Design the pinion that takes a small servo motor's 26,000 rpm and 0.9 mN m stall torque into the gear train. Its mate is a moulded acetal wheel with 53 teeth, module 0.163, 25° pressure angle and a profile shift of -0.6, 5.04 mm away, which must turn once for 5.9 turns of the motor. Heights count from the motor's front face: the 0.8 mm shaft, with a flat 0.15 mm deep, ends at 1.9 mm, a fixed boss round it rises to 0.3 mm, the wheel lies between 0.5 and 1.3 mm, and another gear sweeps overhead at 2.65 mm; 100,000 are needed a year.

A ratio of 5.9 against 53 teeth gives nine. With so few, plain teeth would be weak at the root, so a shift of +0.6 module thickens them and matches the wheel.

Tooth force at a stall is only 0.9 / 0.73 = 1.2 N. Unfilled nylon bears that, and it runs well on acetal. It is moulded, since teeth this small would be dear to cut one by one.

The bore is blind and 1.45 mm deep. Its floor stands on the shaft's end, which sets the height without a gauge and leaves 0.15 mm over the motor's boss. The flat carries the torque, and 0.02 mm of press only takes out play, because the wall at the tooth roots is just 0.2 mm.

At 1.9 mm long, the pinion ends 0.3 mm under the gear overhead, which keeps it from climbing off.

The model, in build123d:

```python
"""Motor pinion. The flat drives it. Pressed home, the floor of its blind bore stands on the shaft's end, 0.15 clear of the motor's boss;
another gear runs over it, so it cannot climb off. Here z = 0 is the pinion's open end, 0.45 above the motor's front face."""

from math import acos, cos, pi, radians, sin, tan
from build123d import *

PINION_TEETH = (9, 12, 13, 9)
WHEEL_TEETH = (53, 48, 38, 29)
MOTOR_CENTRES, PIN_CENTRES, PRESSURE_ANGLE = 5.04, 6, 25
MODULES = [2 * a / (p + w) for a, p, w in zip((MOTOR_CENTRES, *3 * [PIN_CENTRES]), PINION_TEETH, WHEEL_TEETH)]
SHIFTS = (0.6, 0.75, 0.35, 0.02)  # in modules: they thicken the pinion's teeth and thin the wheel's
PINION_ADDENDA, WHEEL_ADDENDA, TIP_CLEARANCE = (1.4, 1.55, 1.3, 1.05), (0.65, 0.5, 0.6, 0.8), 0.2  # in modules, from the pitch circle
BACKLASH = 0.03
PINION_PRESS = 0.02
MOTOR_SHAFT_D = 0.8
MOTOR_FLAT = 0.15
MOUTH = 0.3
PINION_L, PINION_BORE_L, PINION_EDGE = 1.9, 1.45, 0.05


def level(z, x=0, y=0):
    return Plane((x, y, z))


def polar(r, angle):
    return r * cos(angle), r * sin(angle)


def teeth(z, stage, pinion):
    """Involute teeth of a stage's pinion or wheel, with full round roots; the first tooth points along +x."""
    m, alpha = MODULES[stage], radians(PRESSURE_ANGLE)
    count, shift = (PINION_TEETH[stage], SHIFTS[stage]) if pinion else (WHEEL_TEETH[stage], -SHIFTS[stage])
    addendum, mate = (PINION_ADDENDA[stage], WHEEL_ADDENDA[stage]) if pinion else (WHEEL_ADDENDA[stage], PINION_ADDENDA[stage])
    step, base = 2 * pi / count, m * count / 2 * cos(alpha)
    tip, root = m * (count / 2 + addendum), m * (count / 2 - mate - TIP_CLEARANCE)
    at_base = (pi / 2 + 2 * shift * tan(alpha) - BACKLASH / m / 2) / count + tan(alpha) - alpha
    lean = lambda r: acos(min(base / r, 1))
    half = lambda r: at_base - tan(lean(r)) + lean(r)
    # The flank ends at the foot, where an arc that touches the root circle runs into it.
    foot = root
    for _ in range(30):
        gap = step / 2 - half(foot)
        foot += root - foot * (cos(gap) - sin(gap) * tan((pi / 2 - lean(foot) - gap) / 2))
    radii = [foot + (tip - foot) * (k / 6) ** 1.5 for k in range(7)]
    with BuildSketch(level(z)) as outline:
        with BuildLine():
            for k in range(count):
                a = k * step
                Spline([polar(r, a - half(r)) for r in radii])
                ThreePointArc(polar(tip, a - half(tip)), polar(tip, a), polar(tip, a + half(tip)))
                Spline([polar(r, a + half(r)) for r in radii])
                ThreePointArc(polar(foot, a + half(foot)), polar(root, a + step / 2), polar(foot, a + step - half(foot)))
        make_face()
    return outline.sketch


def keyed(z, d, flat):
    """A shaft's section with one flat, that deep, toward +x."""
    with BuildSketch(level(z)) as outline:
        Circle(d / 2)
        with Locations((d / 2 - flat, 0)):
            Rectangle(d, 2 * d, align=(Align.MIN, Align.CENTER), mode=Mode.SUBTRACT)
    return outline.sketch


with BuildPart() as pinion:
    extrude(teeth(0, 0, True), amount=PINION_L, dir=(0, 0, 1))
    extrude(keyed(0, MOTOR_SHAFT_D - PINION_PRESS, MOTOR_FLAT), amount=PINION_BORE_L, mode=Mode.SUBTRACT)
    with BuildSketch():
        Circle(MOTOR_SHAFT_D / 2 + PINION_EDGE)
    extrude(amount=MOUTH, taper=45, mode=Mode.SUBTRACT)

result = pinion.part
```
